The turning waist of a bench arm: it joins drive, bearing and two upright cheeks. Heights are from the plinth, x forward, angles from x.

- Drive output: face at 91, bore 16; eight M5, circle 24.
- Bearing: bore 35, from 104 to 119; eight M4 threads, circle 45, from 22.5°.
- A stop ring, bore 58.2, turns between 119 and the underside at 124. Its 10 mm lug at radius 41.5 reaches 128.3 and swings ±10.8°; two buffers, 10 x 4, stop it 0.5° later.
- Cheeks: inner faces at y = ±54, feet at 128.6; M6 at x = -26, 0, 26, dowels 6 at x = ±13, all at 141.
- Cable clamp for a 28 x 8 slot at x = 53.5.
- Cable drum below: three M3, circle 106.6, from 60°.
- Screen on top at 155: M4 at (3, ±39). Guard on radius 75: M4 at 166° and 194°, height 146.
- Home mark: -135°.
- Peak 40 N m. Two yearly.

Drive, bearing and cheeks must share one axis, so I make them one piece, turned from 6061 bar. Ledges, slot and stop track are milled afterwards.

A solid spindle runs down through the bearing to the drive's output and centres in its bore. Above it a disc of radius 75 carries the cheeks. A well of radius 32, with its floor at 130, lets the bearing's M4 screws go in from above through 11 mm of metal.

The cheeks bear on flats at y = ±54. The ledges below them are cut to 128, 0.6 mm under the cheeks' feet, so that only the dowels set the height. With 40 N m on one cheek, its two dowels, 26 mm apart, take 1,540 N each, or 54 MPa in shear. The M6 threads are 16 mm deep and still leave 6 mm to the well.

The stop track is 10.2 mm wide and 5.2 deep, and ends in a round seat for a buffer 25° to each side.

The model, in build123d:

```python
"""Turret."""

import math
from build123d import *

WAIST_RANGE = (-179, 179)
SLIP = 0.02  # comes off a pilot or a shaft that slides into its seat
CLEAR = {2: 2.4, 3: 3.4, 4: 4.5, 5: 5.5, 6: 6.6, 8: 9}  # clearance holes
HEAD = {2: 3.8, 3: 5.5, 4: 7, 5: 8.5, 6: 10, 8: 13}  # cap screw heads
DECK_Z, RING_Z = 92, 104  # underside and top of the fixed base's deck: the drive hangs under it, the bearing lies on it
RING_D = 35
RING_B = 15
RING_PCI = 45
RING_PCO = 83
RISER_SLOT_R = 53.5
CABLE_SLOT_W = 8
SLOT_RUN = 20
CABLE_DRUM_PCD = 106.6
TURRET_R, TURRET_Z, TURRET_FLOOR, TURRET_LEDGE = 75, (124, 155), 130, 128
CHEEK_IN = 54
CHEEK_SCREWS_X = (-26, 0, 26)
CHEEK_SCREWS_Z = 141
CHEEK_THREAD = 16
CHEEK_PINS_X = (-13, 13)
CHEEK_PIN_D = 6
CHEEK_PIN_L = 20
TICK_W = 1
TICK_DEPTH = 0.4
TICK_L = 5
RIM_TICK_L = 3.5
WAIST_TICK = -135
STOP_PAST = 0.5
BUFFER_D = 10
TRACK_W = 10.2
STOP_LUG_D = 10
WAIST_TRACK_DEPTH = 5.2
TURRET_STEP_R = 29
CUP_Z = 1
CUP_BOSS_R = 16
CUP_BORE_R = 8
CUP_PCD = 24
CUP_SCREWS = 8
CUP_THREAD = 12.2
OUTPUT_R = CUP_BOSS_R
MOTOR_GUARD_SCREWS = (166, 194)
SCREEN_SCREWS = (3, 39)
UP = (Align.CENTER, Align.CENTER, Align.MIN)
CUT = Mode.SUBTRACT


def polar(r, angle):
    return r * math.cos(math.radians(angle)), r * math.sin(math.radians(angle))


def chamfered(points):
    """Corners (r, z) of a turned section; a third figure breaks that corner."""
    out = []
    for before, p, after in zip(points[-1:] + points, points, points[1:] + points[:1]):
        here = Vector(p[:2])
        out += [tuple(here + (Vector(q[:2]) - here).normalized() * p[2])[:2] for q in (before, after)] if len(p) > 2 else [p]
    return out


def half_section(points):
    with BuildSketch(Plane.XZ) as section:
        with BuildLine():
            Polyline(chamfered(points), close=True)
        make_face()
    return section.sketch


def arc_wall(r0, r1, z0, z1, start, end):
    """Part of a ring, between two angles."""
    return revolve(Rot(0, 0, start) * half_section([(r0, z0), (r1, z0), (r1, z1), (r0, z1)]), Axis.Z, end - start, mode=Mode.PRIVATE)


def apart(r, d1, d2):
    """The angle between two round things that touch on a circle."""
    return 2 * math.degrees(math.asin((d1 + d2) / 4 / r))


def buffer_angles(r, low, high, d):
    """Where the buffers lie for a pin that travels from low to high."""
    return low - STOP_PAST - apart(r, d, BUFFER_D), high + STOP_PAST + apart(r, d, BUFFER_D)


def stop_track(r, ends, z, depth):
    """The curved pocket that holds two buffers."""
    with BuildPart() as track:
        add(arc_wall(r - TRACK_W / 2, r + TRACK_W / 2, z, z + depth, *ends))
        with Locations(*[(*polar(r, angle), z) for angle in ends]):
            Cylinder(TRACK_W / 2, depth, align=UP)
    return track.part


def tick_line(r, angle, x=0):
    """The ends of a tick that runs outward from this radius, about an axis at x."""
    return [tuple(Vector(x, 0) + polar(end, angle))[:2] for end in (r, r + TICK_L)]


def rim_tick_line(r, angle):
    """The cutter's way in to a tick on a round rim."""
    return tick_line(r + TICK_W / 2 - TICK_DEPTH, angle)[::-1]


def rim_tick(r, angle, z):
    with BuildPart() as tick:
        with Locations((*rim_tick_line(r, angle)[1], z)):
            Cylinder(TICK_W / 2, RIM_TICK_L, align=UP)
    return tick.part


WAIST_STOP_R = RING_PCO / 2
RING_FLOAT = WAIST_RANGE[1] - 180 + apart(WAIST_STOP_R, HEAD[4], STOP_LUG_D)
WAIST_BUFFERS = buffer_angles(WAIST_STOP_R, -RING_FLOAT, RING_FLOAT, STOP_LUG_D)
CUP_FACE, RING_TOP = DECK_Z - CUP_Z, RING_Z + RING_B
TURRET_SECTION = [(0, CUP_FACE - 3), (CUP_BORE_R - SLIP, CUP_FACE - 3, 0.5), (CUP_BORE_R - SLIP, CUP_FACE), (OUTPUT_R, CUP_FACE, 0.3), (OUTPUT_R, DECK_Z), (OUTPUT_R + 1, DECK_Z + 1), (OUTPUT_R + 1, RING_Z - 1),
                  (RING_D / 2 - SLIP / 2, RING_Z + 0.5), (RING_D / 2 - SLIP / 2, RING_TOP), (TURRET_STEP_R, RING_TOP, 0.5), (TURRET_STEP_R, TURRET_Z[0]),
                  (TURRET_R, TURRET_Z[0], 1), (TURRET_R, TURRET_Z[1], 2), (32, TURRET_Z[1], 1), (32, TURRET_FLOOR), (0, TURRET_FLOOR)]
CHEEK_HOLES, CHEEK_PIN_HOLES = [[Rot(0, 0, turn) * Plane.XZ.offset(CHEEK_IN).location * Pos(x, CHEEK_SCREWS_Z) for turn in (0, 180) for x in xs] for xs in (CHEEK_SCREWS_X, CHEEK_PINS_X)]
GUARD_HOLES = [Rot(0, 0, angle) * Plane.YZ.offset(TURRET_R).location * Pos(0, TURRET_Z[1] - 9) for angle in MOTOR_GUARD_SCREWS]
SCREEN_HOLES = [Pos(SCREEN_SCREWS[0], s * SCREEN_SCREWS[1], TURRET_Z[1]) for s in (-1, 1)]

with BuildPart() as turret:
    revolve(half_section(TURRET_SECTION), Axis.Z)
    with Locations(*[(0, s * (CHEEK_IN + 15), TURRET_LEDGE) for s in (-1, 1)]):
        Box(2 * TURRET_R, 30, 40, align=UP, mode=CUT)
    with Locations((0, 0, TURRET_FLOOR)):
        with PolarLocations(RING_PCI / 2, 8, 22.5):
            Hole(CLEAR[4] / 2, TURRET_FLOOR - RING_TOP)
    with BuildSketch(Plane.XY.offset(TURRET_Z[0])):
        with Locations((RISER_SLOT_R, 0)):
            SlotCenterToCenter(SLOT_RUN, CABLE_SLOT_W, rotation=90)
    extrude(amount=TURRET_Z[1] - TURRET_Z[0], mode=CUT)
    add(stop_track(WAIST_STOP_R, WAIST_BUFFERS, TURRET_Z[0], WAIST_TRACK_DEPTH), mode=CUT)
    with Locations((0, 0, TURRET_Z[0])):
        with PolarLocations(CABLE_DRUM_PCD / 2, 3, 60):
            Hole(1.5, 8)
    with Locations((0, 0, CUP_FACE)):
        with PolarLocations(CUP_PCD / 2, CUP_SCREWS):
            Hole(2.5, CUP_THREAD)
    with Locations(CHEEK_HOLES):
        Hole(3, CHEEK_THREAD)
    with Locations(CHEEK_PIN_HOLES):
        Hole(CHEEK_PIN_D / 2, CHEEK_PIN_L / 2 + 1)
    with Locations(GUARD_HOLES + SCREEN_HOLES):
        Hole(2, 11)
    add(rim_tick(TURRET_R, WAIST_TICK, TURRET_Z[0]), mode=CUT)

result = turret.part
```
